A rotary shaft seal, 180 × 200 × 13 mm, keeps dust inside the base of a clean-room robot, and this piece is the track that its lips run on. It sits on the turret's aluminium spigot, Ø173.9 and 14 mm long, directly below the turret's rim. Taking the rim's underside as datum, the seal lies from 1 to 14 mm below it, with its main lip about 10 mm down. The turret is lowered into the seal from above at assembly. It turns up to 170° each way at 210°/s, day and night, and the lips are greased. The yearly need is 300.

The lips rub at 3.67 rad/s × 0.09 m = 0.33 m/s and always over the same band, which would wear a groove in bare aluminium. So the track is a separate ring of 420 stainless, which can be hardened and does not rust under the grease. It is turned with 0.3 mm a side left on, hardened, then ground, so that the distortion from hardening cleans up.

The finished ring is Ø180 outside and Ø174 inside, a 3 mm wall. It has 0.05 mm all round on the spigot, which retaining compound fills; a press fit would stretch a thin hard ring. It covers the spigot's full 14 mm. The lower outside edge has a 1.5 mm chamfer that opens the lips as the turret comes down, and it ends about 2 mm short of the main lip's track.

The model, in build123d:

```python
"""Seal sleeve. The hardened and ground track of the turn seal.

z points up from the underside of the base's foot; the rim's underside, the brief's datum, is at z = 123.
"""

from build123d import *

LEAD_IN = 0.5
TURN_SEAL, SLEEVE_BORE = (180, 200, 13), 174
RIM_LOW = 123
TRACK_LOW = 109


def half_section(points):
    """The section of a round piece: (r, z), with a chamfer as a third figure, or a radius if that is negative."""
    with BuildSketch(Plane.XZ) as section:
        Polygon(*[p[:2] for p in points], align=None)
        for r, z, size in (p for p in points if len(p) == 3):
            corner = section.vertices().sort_by_distance((r, z, 0))[0]
            chamfer(corner, size) if size > 0 else fillet(corner, -size)
    return section.sketch


SLEEVE_PROFILE = [(SLEEVE_BORE / 2, TRACK_LOW, 0.3), (TURN_SEAL[0] / 2, TRACK_LOW, 1.5), (TURN_SEAL[0] / 2, RIM_LOW, 0.3), (SLEEVE_BORE / 2, RIM_LOW, LEAD_IN)]

with BuildPart() as sleeve:
    revolve(half_section(SLEEVE_PROFILE), Axis.Z)

result = sleeve.part
```
